The push handle of a chair cart plugs into the frame and comes out again for transport. This part receives one leg; each cart has two, so 4,000 a year are needed.

Heights are from the part's foot, which stands on a steel ledge and is welded there.
- Leg: steel tube of 30 mm diameter with 80 micrometres of powder coat. It stands on the same ledge.
- Lock: an M6 screw, square to the leg, enters a hole in the leg 45 mm up. It runs in a weld nut with a 7.9 mm pilot on this part's side.
- Two upright frame walls will be set to touch this part front and back, and welded to it.
- Height: 70 mm at most.

A push of 75 N per leg acts 966 mm up. The leg must go in by hand after the frame is welded and coated.

Fit matters more than strength here. The coated leg measures 30.16 mm, and welding on two sides may pull the bore in by an estimated 0.2 to 0.5 mm. A 31 mm bore starts with 0.84 mm of play, so the leg should still enter.

The part is S235 tube of 36 mm outside diameter, bored on the lathe, which leaves a 2.5 mm wall. It is 61 mm long. The push presses on the mouth with about 75 × 966 / 59.5 = 1,220 N; a shorter socket would raise that force and let the handle rock more.

A 1.5 mm chamfer at the mouth leads the leg in. One 8 mm hole, 45 mm up, takes the nut's pilot and so sets the screw's height. The bore stays free of powder, as a coat there would take another 0.16 mm, about half of the 0.34 mm of play that the welds may leave. The welded joint is to be load-tested.

The part in CadQuery (millimetres):

```python
"""Socket."""

import cadquery as cq

REAR_T = 4  # the ledge's thickness; SOCKET_TOP and LOCK_Z count from its underside
SOCKET_D, SOCKET_TOP = 36, 65
SOCKET_BORE, LEAD_IN = 31, 1.5  # bored and kept bare: 0.8 mm of play on the coated leg, of which the welds may take 0.5
SOCKET_L = SOCKET_TOP - REAR_T  # it stands on the ledge, as the leg does
LOCK_Z = 49  # the lock screw's axis
SOCKET_NUT_HOLE = 8
LOCK_H = LOCK_Z - REAR_T  # above the feet of sockets and legs

socket = (
    cq.Workplane("XY")
    .circle(SOCKET_D / 2)
    .circle(SOCKET_BORE / 2)
    .extrude(SOCKET_L)
    .faces(">Z")
    .edges(cq.selectors.RadiusNthSelector(0))
    .chamfer(LEAD_IN)
)
nut_hole = (
    cq.Workplane("YZ")
    .center(0, LOCK_H)
    .circle(SOCKET_NUT_HOLE / 2)  # takes its weld nut's pilot
    .extrude(SOCKET_D)
)

result = socket.cut(nut_hole)
```
